The deck is the main plate of a small quadcopter: arms below, electronics above. Datum: its centre, y to the rear.

- Arms: 6 mm wide, at 45 degrees, M2 screws 30 mm from the centre.
- Boards: M2 screws from below at (±10, ±10). They must stay held when slackened, with no spanner from above.
- Pillars: 5 mm across, M3 screws, at (±14.8, -26.7) and (±11.8, 16.5).
- Uprights: 2 mm thick, with tabs 3.8 mm long and 1.9 mm deep along y, centred at (±10.6, -28.7) and (±5.85, 25.4). They must stand unglued with the cover off. The rear pair's feet run from y = 22 to 33.

At full thrust 150 N·mm bends this plate between opposite arms; a hard landing makes it 1,150. Report the margin, as price comes first. Cutters go down to 1 mm. Dry use, low price; 2,000 a year.

Everything meets here in one plane, so the deck is a flat plate: 2 mm phenolic laminate, routed, which keeps the price down.

Four ears, as wide as the arms, cover the outer screws. Between them, three-cornered windows leave a cross 6 mm wide along the arms. Full thrust gives 150 N·mm / 4 mm³ = 38 MPa, against 100 to 150 for the sheet; a hard landing gives 288, so it can crack.

The board screws run in press nuts, set in 3.75 mm holes, which hold without a spanner. Pillar holes are 3.2 mm and ear holes 2.2 mm.

The slots for the uprights are 3.75 mm long for 3.8 mm tabs, a push fit on the narrow ends, and 2.05 mm wide. Their corners are relieved at 0.55 mm radius, so square tabs seat fully. Rounded lugs carry the front pillars, and the rear edge runs on to y = 33 under the upright feet.

The model, in CadQuery:

```python
"""Deck."""

from math import cos, radians, sin, sqrt, tan
import cadquery as cq

PLATE_T = 2  # the thin plates of a kit come from one sheet, and the slots are cut to that sheet as measured
ARM_ANGLES = (45, 135, 225, 315)
EAR_SCREW_R = 30
BOARD_PITCH = 20  # 20 x 20 M2 flight-controller pattern; boards up to 27 long clear the rear standoffs
STACK_SCREW_R = BOARD_PITCH / sqrt(2)
FRONT_POST = (14.8, -26.7)
REAR_POST = (11.8, 16.5)
M2_CLEAR = 2.2
M3_CLEAR = 3.2
PRESS_NUT_HOLE = 3.75
TAB_L = 3.8
TAB_PLAY = 0.05  # across every slot
TAB_GRIP = 0.05  # the slots are this much short: a push fit on their narrow end lands
CUTTER_R = 0.55  # the least inside radius, just over a 1 mm cutter's
RELIEF_SHIFT = 0.35  # of a corner relief's centre from both faces
CAMERA_GAP = 19.2  # the side screws of a 19 mm micro camera draw each plate in by 0.1
CAMERA_TAB = ((CAMERA_GAP + PLATE_T) / 2, -28.7)
REAR_GAP = 9.7
REAR_TAB = ((REAR_GAP + PLATE_T) / 2, 25.4)
ARM_W = 6
CROTCH = ARM_W / sqrt(2)  # from the centre to where the edges of two arms meet
NOSE_Y = -34.8
PRONG_X = 13.5
POST_LUG_R = 2.9
LUG_Y = FRONT_POST[1] - POST_LUG_R
PRONG = [(7.7, -37.3, 0.35), (8.6, NOSE_Y, 0.7), (PRONG_X, NOSE_Y, 0.7), (PRONG_X, LUG_Y, 0.7)]
SHOULDER_X, SHOULDER_Y = 8.2, 28.5
SHOULDER = [(SHOULDER_X, 23.7, 2), (SHOULDER_X, SHOULDER_Y, 0.7)]
HORN = [(4.5, 36.1, 0.35), (1.9, 31.6, 3), (3, 23.3, 1.2), (0, 21, 3.4)]
EAR_END_R = 3.9  # about the ear screw
EAR_CORNER_R = 1
EAR_SWEEP = 23  # the angle by which each half of an ear's end leans back from square to the arm
WAIST_R = 24
DECK_NOSE = [(0, -29.3, 0.5), (4.6, -21.9, 0.9)]
DECK_NOTCH_Y = -19.5  # between a front lug and its ear
DECK_LUG = [(18.9, LUG_Y, POST_LUG_R), (-DECK_NOTCH_Y - CROTCH, DECK_NOTCH_Y, 1)]
DECK_HIP_Y = 19.5
DECK_HIP = [(DECK_HIP_Y - CROTCH, DECK_HIP_Y, 2), (12, DECK_HIP_Y, 2)]
HEEL_X, HEEL_Y = REAR_GAP / 2 + PLATE_T, 33  # the rear uprights stand on the deck to behind their centre of mass
HEEL_SEAT = [(HEEL_X, SHOULDER_Y, CUTTER_R), (HEEL_X, HEEL_Y, 0.4), (4.8, HEEL_Y, CUTTER_R)]
CROSS_WINDOW_BASE = 9.3
CROSS_WINDOW_R = 0.75
NOSE_WINDOW = [(0, -21.9, 0.7), (2.7, -18.8, CUTTER_R)]


def symmetric(half):
    """A run of corners and its mirror image in x, in reverse order; corners on the mirror line are not repeated."""
    return half + [(-x, y, r) for x, y, r in reversed(half) if x != 0]


def rounding(before, corner, after):
    """The start, middle and end of the arc that rounds a corner."""
    p = cq.Vector(*corner[:2])
    u = (cq.Vector(*before[:2]) - p).normalized()
    v = (cq.Vector(*after[:2]) - p).normalized()
    half = u.getAngle(v) / 2
    reach = corner[2] / tan(half)
    middle = p + (u + v).normalized() * (corner[2] / sin(half) - corner[2])
    return [(q.x, q.y) for q in (p + u * reach, middle, p + v * reach)]


def contour(corners):
    """The closed outline through corners (x, y, radius)."""
    arcs = [rounding(*c) for c in zip(corners[-1:] + corners[:-1], corners, corners[1:] + corners[:1])]
    outline = cq.Workplane("XY").moveTo(*arcs[-1][2])
    for start, middle, end in arcs:
        outline = outline.lineTo(*start).threePointArc(middle, end)
    return outline.close()


def pair(place):
    return [(-place[0], place[1]), place]


def on_arms(radius):
    return [(radius * cos(radians(a)), radius * sin(radians(a))) for a in ARM_ANGLES]


def tab_slot(length):
    """The slot, along y, for a plate's tab, with dog-bone reliefs for the tab's square corners."""
    width = PLATE_T + TAB_PLAY
    reliefs = (
        cq.Workplane("XY")
        .rarray(width - 2 * RELIEF_SHIFT, length - 2 * RELIEF_SHIFT, 2, 2)
        .circle(CUTTER_R)
        .extrude(PLATE_T)
    )
    return cq.Workplane("XY").rect(width, length).extrude(PLATE_T).union(reliefs)


def ear(angle):
    """The three corners of the ear over the arm at that angle, anticlockwise."""
    tip = EAR_SCREW_R + EAR_END_R / cos(radians(EAR_SWEEP))
    side = tip - ARM_W / 2 * tan(radians(EAR_SWEEP))
    corners = [(side, -ARM_W / 2, EAR_CORNER_R), (tip, 0, EAR_END_R), (side, ARM_W / 2, EAR_CORNER_R)]
    c, s = cos(radians(angle)), sin(radians(angle))
    return [(u * c - v * s, u * s + v * c, r) for u, v, r in corners]


def flank():
    """Two ears and the waist between them."""
    return ear(ARM_ANGLES[-1]) + [(CROTCH, 0, WAIST_R)] + ear(ARM_ANGLES[0])


def cross_window():
    """One of the four three-cornered windows that leave a cross over the arm roots."""
    half = CROSS_WINDOW_BASE - CROTCH
    return contour([
        (CROTCH, 0, CROSS_WINDOW_R),
        (CROSS_WINDOW_BASE, -half, CROSS_WINDOW_R),
        (CROSS_WINDOW_BASE, half, CROSS_WINDOW_R),
    ]).extrude(PLATE_T)


deck = contour(
    symmetric(DECK_NOSE + PRONG + DECK_LUG + flank() + DECK_HIP + SHOULDER + HEEL_SEAT + HORN)
).extrude(PLATE_T)

window = cross_window()
for angle in (0, 90, 180, 270):
    deck = deck.cut(window.rotate((0, 0, 0), (0, 0, 1), angle))
deck = deck.cut(contour(symmetric(NOSE_WINDOW)).extrude(PLATE_T))

slot = tab_slot(TAB_L - TAB_GRIP)
for x, y in pair(CAMERA_TAB) + pair(REAR_TAB):
    deck = deck.cut(slot.translate((x, y, 0)))

deck = (
    deck.faces(">Z").workplane(origin=(0, 0, PLATE_T))
    .pushPoints(on_arms(EAR_SCREW_R)).hole(M2_CLEAR)
    .pushPoints(on_arms(STACK_SCREW_R)).hole(PRESS_NUT_HOLE)
    .pushPoints(pair(FRONT_POST) + pair(REAR_POST)).hole(M3_CLEAR)
)

result = deck
```
